- Two of these plates, one at each side, carry a pair of track rollers and rock about a pin, so that the rollers follow the ground.
- Datum: the pin's axis. The roller axles lie 60 below it, 110 before and behind.
- A flanged bush, 28 outside, runs on the pin and enters from the outer face.
- The axles are 25 in diameter, with M16 threads in their ends. Both plates must hold them parallel. They reach 3.5 past each plate's inner face.
- The swing must end at 6 degrees each way, against fixed 10 mm bars across the frame. Their undersides are 28 above the pin, their middles 60 before and behind it.
- Room across: 11 mm from the plate's inner face to the frame's wall, bush flange included. The outer 1.25 mm of it belong to the pin's head and, at the pin's other end, to a sleeve; the bushes' flanges run against these.
- The frame's walls end 30 below the pin. The heads and 30.7 mm washers of the axles' bolts stay below them, even at the end of the swing.
- Load: 3.2 kN at the pin for each plate. Mud and grit. 1200 a year.

With 11 mm of room, less 1.25 mm for the pin's head or sleeve and 1.5 mm for the flange, the plate can be 8 mm thick and keeps 0.25 mm of play. S355 is ample: half the load at each axle makes 1.6 kN × 110 mm = 176 N m, and the 68 mm deep section at the pin, less the bush's hole, sees about 37 MPa.

The back does the stopping. From a 28 mm radius over the pin it falls by 6 degrees to each side, so at the end of the swing it lies flat under the bar and doesn't strike it with a corner.

Bolts through 17 mm holes would let the axles shift. The inner face therefore has seats of 25.05 mm, 4 deep, which take the axle ends with 0.5 mm to spare at the bottom. They are milled in the same set-up as the 28 mm bush seat, so all three axes agree. The outline is laser cut, and its underside arches up between the axles.

CAD program (FreeCAD, mm):

```python
"""Bogie plate."""

import math
import FreeCAD as App
import Part
from FreeCAD import Vector

BELT_IN = 14
BELT_OUT = 8
LUG_H = 18
ROLLER_D = 110
ROLLER_Z = LUG_H + BELT_OUT + BELT_IN + ROLLER_D / 2
BOGIE_Z = 155
BOGIE_ARM = 110
BOGIE_SWING = 6
PILOT_D = 25.05
PILOT_DEPTH = 4
AXLE_HOLE = 17
BUSH_D = 28
CHAMFER = 1
BOGIE_T = 8
BOSS_R = 28
EAR_Y = 72
EAR_R = 14


def half_section(points):
    """Radius and height of each corner of a round piece, ready to revolve about z."""
    corners = [Vector(r, 0, z) for r, z in points]
    return Part.Face(Part.makePolygon(corners + corners[:1]))


def round_about(circles):
    """The outline of a band laid anticlockwise round circles (x, y, radius); it passes outside those with a negative radius."""
    def on_circle(c, angle):
        return Vector(c[0] + c[2] * math.cos(angle), c[1] + c[2] * math.sin(angle), 0)

    following = circles[1:] + circles[:1]
    angles = []
    for a, b in zip(circles, following):
        angles.append(math.atan2(b[1] - a[1], b[0] - a[0]) - math.acos((a[2] - b[2]) / math.dist(a[:2], b[:2])))
    edges = []
    for a, b, start, end in zip(circles, following, angles, angles[1:] + angles[:1]):
        sweep = (end - start) % (2 * math.pi)
        if b[2] < 0:
            sweep -= 2 * math.pi
        edges.append(Part.LineSegment(on_circle(a, start), on_circle(b, start)).toShape())
        edges.append(Part.Arc(on_circle(b, start), on_circle(b, start + sweep / 2), on_circle(b, end)).toShape())
    return Part.Face(Part.Wire(edges))


drop, swing = ROLLER_Z - BOGIE_Z, math.radians(BOGIE_SWING)
ear = (BOSS_R - EAR_R - EAR_Y * math.sin(swing)) / math.cos(swing)  # the back falls by the swing on either side of the boss
outline = round_about([(-BOGIE_ARM, drop, BOSS_R - 4), (0, drop - 40, -60), (BOGIE_ARM, drop, BOSS_R - 4), (EAR_Y, ear, EAR_R), (0, 0, BOSS_R), (-EAR_Y, ear, EAR_R)])
plate = outline.extrude(Vector(0, 0, BOGIE_T))

bush = half_section([(0, 0), (BUSH_D / 2, 0), (BUSH_D / 2, BOGIE_T - CHAMFER), (BUSH_D / 2 + CHAMFER, BOGIE_T), (0, BOGIE_T)])
plate = plate.cut(bush.revolve(Vector(0, 0, 0), Vector(0, 0, 1), 360))  # H7, for the bush

pilot = half_section([(0, 0), (PILOT_D / 2 + CHAMFER / 2, 0), (PILOT_D / 2, CHAMFER / 2), (PILOT_D / 2, PILOT_DEPTH), (0, PILOT_DEPTH)])
pilot = pilot.revolve(Vector(0, 0, 0), Vector(0, 0, 1), 360)
for x in (-BOGIE_ARM, BOGIE_ARM):
    plate = plate.cut(Part.makeCylinder(AXLE_HOLE / 2, BOGIE_T, Vector(x, drop, 0)))
    plate = plate.cut(pilot.translated(Vector(x, drop, 0)))  # cut in one set-up with the bush's seat

result = plate
Part.show(result)
```
